Please design the arm that carries one motor and one leg of a 1.2 kg quadcopter. Measure from the motor's axis, in mm, inward toward the body.

The motor's foot takes four M3 screws on a 16 circle, at 45° to the arm. The end screw of its shaft, with a head 5.7 across, turns 1.35 above the arm and needs room below. Two leg plates, each 2 thick, lie against the arm's sides, 16 apart. Each hooks on by a slot 6.3 long, centred 24.5 inward, and by a notch that ends 12.55 outward, both 5.1 high. A leg standoff crosses 1.7 above the arm at 24.5, and the motor's leads, 5.9 wide and 2.3 high, must pass under it. A speed controller 14.6 wide lies on top from 40 to 68.

The arm rests on the body's plate. An M3 standoff screw holds it at 93, and an M3 screw from above at 109, where a circuit board passes 7 above that plate, with a notch 7.4 wide through which the screw comes out. The rotor lifts 13 N. We use 1,200 a year, and dealers replace broken ones.

A flat strip that dealers can stock: phenolic laminate, routed from 5 mm sheet, 130 mm long.

Bending peaks at the standoff's hole: 13 x 93 = 1,210 N mm on 12.8 x 5 mm gives 23 MPa, against about 100 for the laminate. Stiffness sets the thickness. At 8 GPa the arm's own bending lifts the motor 2.6 mm; with 4 mm sheet that would be 5.

The sides are 16 mm apart for the leg plates. Tabs 6.2 mm long stand out 2 mm into their slots, and the motor pad widens by the same 2 mm to fill the notches. A router leaves round inside corners, so those corners are drilled out at 2 mm and the plates seat flat. Slots and notches are only 0.1 mm higher than the arm is thick, and stock sheet varies by more. So the router takes the tabs and the pad's edges down from above, to 4.9 mm over its bed. That leaves 0.2 mm of play in thick sheet too, and more only where the sheet itself is under 4.9 mm.

The leads are 0.6 mm too high for the gap under the standoff. A groove 7 mm wide and 1.2 deep turns that into 0.6 mm of clearance. Its floor too is routed to a height over the bed, 3.8 mm, so that thick sheet takes none of it. The root screw is countersunk, since the board lies only 2 mm above the arm.

The part in CadQuery (millimetres):

```python
"""Arm. x runs outward from the motor's axis, so places toward the body are negative; z = 0 is the underside."""

import math
import cadquery as cq

SIDES = (-1, 1)
CORNERS = ((-1, -1), (-1, 1), (1, 1), (1, -1))  # signs of x and y, in order round a rectangle
M3_HOLE = 3.2
ARM_T = 5
ARM_W = 16
ARM_TIP, PAD_END, PAD_START, PAD_TAPER = 16, 12.5, -9.5, -14
TAB_X = -24.5
TAB_L = 6.2
ARM_POST = -93
ARM_SCREW, ARM_ROOT, ROOT_BEVEL, COUNTERSINK = -109, -114, 4, 6.8  # root of the arm
GROOVE_L, GROOVE_W, GROOVE_DEPTH = 18, 7, 1.2  # takes the motor's leads under the leg's standoff
MOTOR_PCD, SHAFT_RELIEF = 16, 6.5
TAB_ENDS = (TAB_X - TAB_L / 2, TAB_X + TAB_L / 2)
ARM_RELIEF = 2
ARM_RELIEFS = [(x, s * ARM_W / 2) for x in (*TAB_ENDS, PAD_END) for s in SIDES]
LEG_T = 2
HOOK_T = 4.9  # tabs and pad edges, in the leg plates' openings 5.1 high
MOTOR_HOLES = [(sx * MOTOR_PCD / math.sqrt(8), sy * MOTOR_PCD / math.sqrt(8)) for sx, sy in CORNERS]


def arm_outline():
    side, pad = ARM_W / 2, ARM_W / 2 + LEG_T
    tab0, tab1 = TAB_ENDS
    half = [(ARM_ROOT, side - ROOT_BEVEL), (ARM_ROOT + ROOT_BEVEL, side), (tab0, side), (tab0, pad), (tab1, pad), (tab1, side),
            (PAD_TAPER, side), (PAD_START, pad), (PAD_END, pad), (PAD_END, side), (ARM_TIP, side)]
    return [(x, -y) for x, y in half] + half[::-1]


groove = cq.Sketch().rect(GROOVE_L, GROOVE_W).vertices().fillet(1.5)

# drawn on the top face, so that holes and pockets go down from it
arm = (
    cq.Workplane("XY", origin=(0, 0, ARM_T))
    .polyline(arm_outline())
    .close()
    .extrude(-ARM_T)
    .edges("|Z")
    .filter(lambda e: e.Center().x < ARM_ROOT + ROOT_BEVEL + 0.1)
    .fillet(2)
    .edges("|Z")
    .filter(lambda e: abs(e.Center().x - PAD_TAPER) < 0.1)
    .fillet(3)
    .edges("|Z")
    .filter(lambda e: abs(e.Center().x - PAD_START) < 0.1)
    .fillet(1)
    .pushPoints(ARM_RELIEFS)
    .hole(ARM_RELIEF)
    .pushPoints([*MOTOR_HOLES, (ARM_POST, 0)])
    .hole(M3_HOLE)
    .pushPoints([(0, 0)])
    .hole(SHAFT_RELIEF)
    .pushPoints([(TAB_X, 0)])
    .placeSketch(groove)
    .cutBlind(-GROOVE_DEPTH)
)

for x0, x1 in (TAB_ENDS, (PAD_START, PAD_END)):  # routed to a height over the underside, whatever the sheet's thickness
    arm = (
        arm.pushPoints([((x0 + x1) / 2, s * (ARM_W + LEG_T) / 2) for s in SIDES])
        .rect(x1 - x0, LEG_T)
        .cutBlind(-(ARM_T - HOOK_T))
    )

arm = arm.pushPoints([(ARM_SCREW, 0)]).cskHole(M3_HOLE, COUNTERSINK, 90)

result = arm
```
